In our gear puller a ring slides along the tool and sets the angle of both jaws: forward closes them, rearward opens them. You have that ring.

Datum: tool axis and the jaw pivots, which stand 21.5 mm either side. Each jaw is 13 mm thick, with a straight back 13 mm outside its pivot. Rails 4 mm thick, 19 mm over both, run along the back. Closed, the ring's front face is 97 mm ahead of the pivots and the backs slope 13.5 degrees; open, they slope 47.

Two braces carry the ring. At its rear face their inner webs are 73.2 mm from the axis, 21 mm wide between the corners of the bends, with flanges turned in by 58 degrees on an inside radius of 7.5 mm. Towards the front the braces spread, each at 16 degrees to the axis. Rearward travel ends on the head, 64 mm across with a 25 mm nose. Work up to 55 mm across should pass through.

Each jaw pushes outward with 3.5 kN and slides under load, in grit. 4,000 a year.

The jaws rub on this ring under load, so I cut it from 6 mm wear plate of 450 HB. It needs no hardening and can be welded to the braces if preheated. A laser cuts the outline; the notches are finished on a mill.

Each notch has an outer wall that pushes the jaw's back inward, and two lugs 4.2 mm inside it that reach under the rails and pull the jaw out. The rail slants up to 47 degrees, and in a square-edged notch this narrow it would jam. So the wall has a 5 mm radius in front, and the lugs are bevelled at 45 degrees from 1 mm behind the front face. The cutter that rounds the wall also takes 0.3 mm off the lugs' front edge, which leaves them a land of 0.7 mm.

The notch is 20.4 mm wide for the 19 mm rails, and the lugs leave 14.4 mm for the jaw.

The outline is an octagon, about 146 by 84 mm, that fits inside the braces. Its window is 58 mm high: work passes through, but the head does not. Above and below it, 13 mm of plate carries the spreading force across.

The part in OpenSCAD (millimetres):

```openscad
/*
Cam ring. z runs rearward along the tool's axis from the ring's front face, and x points to a jaw.

PIVOT_Y, CAM_Y and BRACE_Y are places along the tool, rearward from the head's front face, which is 12 mm ahead of the pivots.
*/

$fn = 96;

PIVOT_X = 21.5;
PIVOT_Y = 12;
BACK = 13;
BACK_ANGLE = 13.5;
RING_T = 6;
RING_R = 3;
CAM_Y = -85;
CAM_H = 42;
WINDOW = [[35, 13.5], [9, 29]];
LUG_X = 41;
LUG_GAP = 14.4;
NOTCH_W = 20.4;
NOTCH_L = 4.2;
NOTCH_R = 0.5;
WALL_R = 5;  // the notch's outer wall is rounded in front, where the jaw's back runs on it
LUG_LAND = 1;  // from LUG_LAND behind the front face the lugs are bevelled at 45 degrees, so that the rail can slant
BEVEL_TIP = 0.2;
BRACE_R = 7.5;
BRACE_BEND = 58;
BRACE_ANGLE = 16;
BRACE_WEB = 21;
BRACE_X = 37.5;  // inside of the web, at its rear end
BRACE_Y = 45.5;

NOTCH_X = PIVOT_X - WALL_R + (BACK + WALL_R + 0.1 + (PIVOT_Y - CAM_Y - WALL_R) * sin(BACK_ANGLE)) / cos(BACK_ANGLE);  // this wall bears on the jaw's back
BEVEL_X = NOTCH_X - NOTCH_L + BEVEL_TIP;
BEVEL_L = NOTCH_W - 2 * NOTCH_R;

bevel = RING_T - LUG_LAND;
eps = 0.01;

// The upper half of an outline that is symmetric about both axes.
function upper_half(quarter) =
    concat(quarter, [for (i = [len(quarter) - 1 : -1 : 0]) [-quarter[i].x, quarter[i].y]]);

// The corners of an outline that is symmetric about both axes.
function all_round(quarter) =
    concat(upper_half(quarter), [for (p = upper_half(quarter)) -p]);

// Rounds outer and inner corners.
module rounded(r) {
    offset(r = -r) offset(delta = r)
        offset(r = r) offset(delta = -r)
            children();
}

// An octagon whose ends fit into the braces.
module ring_outline(front, height) {
    x = BRACE_X + max(BRACE_Y - front - RING_T, 0) * tan(BRACE_ANGLE);
    z = BRACE_WEB / 2;
    run = (height - z) * tan(BRACE_BEND) / cos(BRACE_ANGLE);
    r = BRACE_R + 0.5;
    offset(r = r) offset(delta = -r)
        polygon(all_round([[x, z], [x - run, height]]));
}

module window() {
    rounded(NOTCH_R) {
        rounded(RING_R)
            polygon(all_round([[NOTCH_X, LUG_GAP / 2], [LUG_X, LUG_GAP / 2], each WINDOW]));
        for (side = [-1, 1])
            translate([side * (NOTCH_X - NOTCH_L / 2), 0])
                square([NOTCH_L, NOTCH_W], center = true);
    }
}

// The ring as it is cut from the plate.
module cam_ring_blank() {
    linear_extrude(RING_T)
        difference() {
            ring_outline(CAM_Y, CAM_H);
            window();
        }
}

// Half the section of a slot that flares towards the front face.
module flare() {
    difference() {
        translate([0, -eps])
            square([NOTCH_R + WALL_R, WALL_R + eps]);
        translate([NOTCH_R + WALL_R, WALL_R])
            circle(WALL_R);
    }
}

module notch_front() {
    rotate([90, 0, 0])
        linear_extrude(BEVEL_L, center = true) {
            flare();
            mirror([1, 0]) flare();
        }
    for (end = [-1, 1])
        translate([0, end * BEVEL_L / 2, 0])
            rotate_extrude() flare();
}

module lug_bevel() {
    hull()
        for (end = [-1, 1])
            translate([0, end * BEVEL_L / 2, LUG_LAND])
                cylinder(h = bevel + eps, r1 = BEVEL_TIP, r2 = BEVEL_TIP + bevel + eps);
}

module ring() {
    difference() {
        cam_ring_blank();
        for (side = [-1, 1]) {
            translate([side * (NOTCH_X - NOTCH_R), 0, 0]) notch_front();
            translate([side * BEVEL_X, 0, 0]) lug_bevel();
        }
    }
}

ring();
```
